Design the cover for two service openings in the 6 mm deck of a transfer cart, one near each end; that makes 200 covers a year. Each opening is 515 mm across the cart and 400 mm along it, with 8 mm corner radii. The cover must lie flush, so that nothing catches a load or a foot, and one person must be able to lift it from above. Ledges level with the deck's underside reach 20 mm in along both 400 mm sides. Under each 515 mm side is a ledge 220 mm long, centred 118 mm left of the opening's middle at the front and 43 mm right of it at the rear. These ledges reach 45 mm in on the side nearer the cart's middle and 25 mm on the other. The front cover also lies on two frame plates; the rear one has a 455 mm angle rib welded across beneath it. It carries a person, 1 kN on one foot. Heavy loads stand on bearers that bridge it.

Flush on ledges at the deck's underside means the same thickness as the deck: 6 mm S235, laser-cut. The plate is 511 x 396 mm with 6 mm corners, which leaves an even 2 mm gap all round for paint and weld distortion.

Even without the rib or the frame plates, 1 kN in the middle of a 475 mm span, carried by a strip 200 mm wide, gives 119 N m / 1,200 mm³ = 99 MPa.

It weighs 9.5 kg, and the rear one 11.2 kg with its rib, so one person can lift either. A handle would stand proud, so there are four 10 mm holes for lifting hooks, 20 mm from the long edges and 56 mm from the short ones. That keeps them clear of the side ledges. At the front, the two left-hand holes lie over the short ledges, so that cover is raised by the right-hand pair.

CAD program (build123d, mm):

```python
"""End hatch."""

from build123d import *

DECK_T = 6
END_HATCH = (-100, 415, 1035, 1435)
HATCH_GAP, HATCH_R = 2, 8
HOOK_D, HOOK_EDGE, HOOK_SIDE = 10, 20, 58  # holes for the lifting hooks
BOTH = (1, -1)


def grid(across, along, at=(0, 0)):
    """The corners of a rectangle, or the ends of a line if one size is 0."""
    return list(dict.fromkeys((at[0] + i * across / 2, at[1] + j * along / 2) for i in BOTH for j in BOTH))


def extent(opening):
    return opening[1] - opening[0], opening[3] - opening[2]


opening = END_HATCH
hooks_apart = extent(END_HATCH)[0] - 2 * HOOK_SIDE
hook_edge = HOOK_EDGE

across, along = (s - 2 * HATCH_GAP for s in extent(opening))
with BuildPart() as plate:
    with BuildSketch():
        RectangleRounded(across, along, HATCH_R - HATCH_GAP)
        with Locations(*grid(hooks_apart, along - 2 * hook_edge)):
            Circle(HOOK_D / 2, mode=Mode.SUBTRACT)
    extrude(amount=DECK_T)

result = plate.part
```
